Each end of a flameproof transformer shell needs a frame that a heavy cover bolts against, with a plain joint at least 25 mm long whose gap stays within 0.5 mm at 10 bar. From the shell's centre, roof and floor arrive as arcs of 500 to 508 mm radius about axes 104 mm up and down; the walls' inner faces lie 380 mm out, and tie bars 75 mm high run on along them, centred 230 mm up and down, to lap the frame by 30 mm. The cover takes M16 bolts 435 mm out at 0, ±120, ±240 and ±360 mm, nine more at 12° steps on each 539 mm arc, and 20 mm dowels midway between the side bolts; the core, 70 mm wide at 580 mm up and down, and lead holders 365 mm out must pass through. Mines are damp and dusty; 400 frames a year.

Flame, dust and bolts each need their own strip of the joint face. From the opening outward come 26 mm of flame path, a groove 7 wide and 4 deep for a sealing cord, and the bolts at 55 mm, which makes the frame 80 mm wide.

It is flame-cut from S355 plate and welded into the shell. Stress relief comes next and milling of the face last, because welding would pull a finished face out of flat.

- **Opening:** its sides lie 380 mm out, level with the walls, so the tie bars lie flat on both. Its arches of 484 mm radius clear the core's corners by about 7 mm.
- **Thickness:** 47 mm gives the tie bars their 30 mm lap and keeps their welds 17 mm behind the joint face.
- **Bolts:** 10 bar on about 0.9 m² inside the cord, shared by 32 bolts, is 28 kN each.
- **Dowels:** twelve holes, 25 mm deep, hold the pins that place the cover. The pins also tie the frame's long upright sides to the cover if pressure spreads them.

The part in OpenSCAD (millimetres):

```openscad
// End flange.

$fn = 96;

ARC_OFFSET = 104;  // centres of the roof and floor arcs, from the middle
FLANGE_Y = 460;
FLANGE_R = 564;
FLANGE_W = 80;
FLANGE_T = 47;
BOLT_EDGE = 25;
SIDE_BOLTS = 7;
BOLT_PITCH = 120;
ARC_BOLTS = 9;
BOLT_STEP = 12;  // degrees apart
DOWEL_D = 20;
DOWEL_IN = 25;
FLAME_PATH = 26;
GROOVE_W = 7;
GROOVE_DEPTH = 4;
CLEAR = 17.5;  // M16
SIDES = [-1, 1];
eps = 0.01;

function row(count, pitch) = [for (k = [0 : count - 1]) (k - (count - 1) / 2) * pitch];

function polar(r, angle) = [r * cos(angle), r * sin(angle)];

COVER_HOLES = concat(
    [for (s = SIDES, z = row(SIDE_BOLTS, BOLT_PITCH)) [s * (FLANGE_Y - BOLT_EDGE), z]],
    [for (s = SIDES, a = row(ARC_BOLTS, BOLT_STEP))
        let (p = polar(FLANGE_R - BOLT_EDGE, 90 + a)) [p[0], s * (ARC_OFFSET + p[1])]]
);
DOWELS = [for (s = SIDES, z = row(SIDE_BOLTS - 1, BOLT_PITCH)) [s * (FLANGE_Y - BOLT_EDGE), z]];

module shell_outline(inset = 0) {
    y = FLANGE_Y - inset;
    r = FLANGE_R - inset;
    intersection() {
        hull()
            for (s = SIDES)
                translate([0, s * ARC_OFFSET])
                    circle(r, $fn = 720);
        square([2 * y, 4 * r], center = true);
    }
}

// Holes from the joint face down to a depth.
module drill(spots, d, depth) {
    for (p = spots)
        translate([p[0], p[1], FLANGE_T - depth])
            cylinder(d = d, h = depth + eps);
}

// The plan of the groove that runs round the opening, beyond the flame path.
module cord_groove() {
    difference() {
        offset(r = FLAME_PATH + GROOVE_W) shell_outline(FLANGE_W);
        offset(r = FLAME_PATH) shell_outline(FLANGE_W);
    }
}

rotate([90, 0, 90])
    difference() {
        linear_extrude(FLANGE_T)
            difference() {
                shell_outline();
                shell_outline(FLANGE_W);
            }
        translate([0, 0, FLANGE_T - GROOVE_DEPTH])
            linear_extrude(GROOVE_DEPTH + eps)
                cord_groove();
        drill(COVER_HOLES, CLEAR, FLANGE_T + eps);
        drill(DOWELS, DOWEL_D, DOWEL_IN);
    }
```
